An angle encoder at the end of a machine table sits in a welded box, and this part is the box's top and front skin. Coolant and chips strike it all day.

Coordinates: y across, z up from the mill's table, x outward from the upright's end face. A 2 mm end wall fills x = 0 to 2, and a lid frame x = 99 to 103. Both follow the same outline, and the skin is welded between them. Your stretch runs through these outside corners (y, z): (89, 333), (−89, 333), (−89, 212), (−165, 62), (−165, 2). Another skin closes the rest and butts against the inside of yours at both ends.

The encoder's lead enters through the upright front face. Its fitting is centred at x = 53, z = 288, with four M6 bolts on a 46 mm square and a cable passage 22 mm wide, 12 mm above centre. Yearly quantity: 300.

Every seam on this side would face the coolant, so the whole stretch is one sheet with three bends. Welds remain only along its edges and at its two ends.

It is 2 mm stainless steel 304. Seams can be dressed and brushed after welding and still resist coolant without a coating. Thickness matches the end wall, which helps the weld.

The sheet is 97 mm wide, exactly the space between wall and frame. All bends have a 2 mm inside radius, so one punch and die make them; the stroke changes between the 90° bend at the top and the two of 27° below, and the sheet is turned over for the one at z = 212, which bends the other way. Both ends run out to the full outline and cover the edges of the other skin.

The four 6.6 mm bolt holes and the 22 mm cable hole lie in the upright front panel. The nearest bend begins at z = 329, nearly 15 mm above the edges of the upper bolt holes, so bending does not distort them.

The model, in FreeCAD:

```python
"""Scale box front. Y and Z are the brief's, but the upright's end face, the brief's x = 0, lies at X = OUTER = 397."""

import math

import FreeCAD as App
import Part
from FreeCAD import Vector

INNER = 282
LENGTH = 115
OUTER = INNER + LENGTH
TOP_Z = 333
BOX_T = 2
FRAME_T = 4
SCALE_END = 500
SIDE = 89
SCALE_OUTLINE = [(SIDE, TOP_Z), (-SIDE, TOP_Z), (-SIDE, 212), (-165, 62), (-165, 2), (-95, 2), (-40, 90), (SIDE, 90)]
CONDUIT_X = 450
CONDUIT_Z = 288
X, Y, Z = Vector(1, 0, 0), Vector(0, 1, 0), Vector(0, 0, 1)
CLEAR = {3: 3.2, 4: 4.5, 5: 5.5, 6: 6.6, 8: 9, 10: 11}


def both(*values):
    return [s * v for v in values for s in (-1, 1)]


CONDUIT_BOLTS = [(x, z) for x in both(23) for z in both(23)]


def fold(line, thickness, width):
    """Sheet bent with an inside radius of one thickness: its middle line across X, and its width along X."""
    radius = 1.5 * thickness
    sides, starts, ends = [], [], []
    for by in both(thickness / 2):
        side = []
        here = line[0] + X.cross(line[1] - line[0]).normalize() * by
        starts.append(here)
        for a, q, b in zip(line, line[1:], line[2:]):
            d1, d2 = (q - a).normalize(), (b - q).normalize()
            setback = radius * math.tan(d1.getAngle(d2) / 2)
            centre = q + (d2 - d1).normalize() * math.hypot(radius, setback)
            # A left bend is tighter on its left side
            r = radius - math.copysign(by, by * d1.cross(d2).dot(X))
            first, middle, last = [centre + (p - centre).normalize() * r for p in (q - d1 * setback, q, q + d2 * setback)]
            side.append(Part.LineSegment(here, first).toShape())
            side.append(Part.Arc(first, middle, last).toShape())
            here = last
        end = line[-1] + X.cross(line[-1] - line[-2]).normalize() * by
        side.append(Part.LineSegment(here, end).toShape())
        ends.append(end)
        sides.append(side)
    start_edge = Part.LineSegment(*starts).toShape()
    end_edge = Part.LineSegment(*ends).toShape()
    profile = Part.Wire([*sides[0], end_edge, *reversed(sides[1]), start_edge])
    return Part.Face(profile).extrude(X * width)


def inset(points, by):
    """The corners of an anticlockwise polygon, with each side moved inward."""
    normals = [X.cross(b - a).normalize() for a, b in zip(points, points[1:] + points[:1])]
    return [q + (normals[i - 1] + n) * (by / (1 + normals[i - 1].dot(n))) for i, (q, n) in enumerate(zip(points, normals))]


MID = BOX_T / 2
SKIN = inset([Vector(OUTER + BOX_T, y, z) for y, z in SCALE_OUTLINE], MID)
SCALE_WIDE = SCALE_END - OUTER - BOX_T - FRAME_T

front = fold([SKIN[0] + Y * MID, *SKIN[1:4], SKIN[4] - Z * MID], BOX_T, SCALE_WIDE)

holes = [(x, z, CLEAR[6] / 2) for x, z in CONDUIT_BOLTS] + [(0, 12, 11)]
cutters = [
    Part.makeCylinder(r, BOX_T + 2, Vector(CONDUIT_X + x, -SIDE - 1, CONDUIT_Z + z), Y)
    for x, z, r in holes
]

result = front.cut(cutters)
Part.show(result)
```
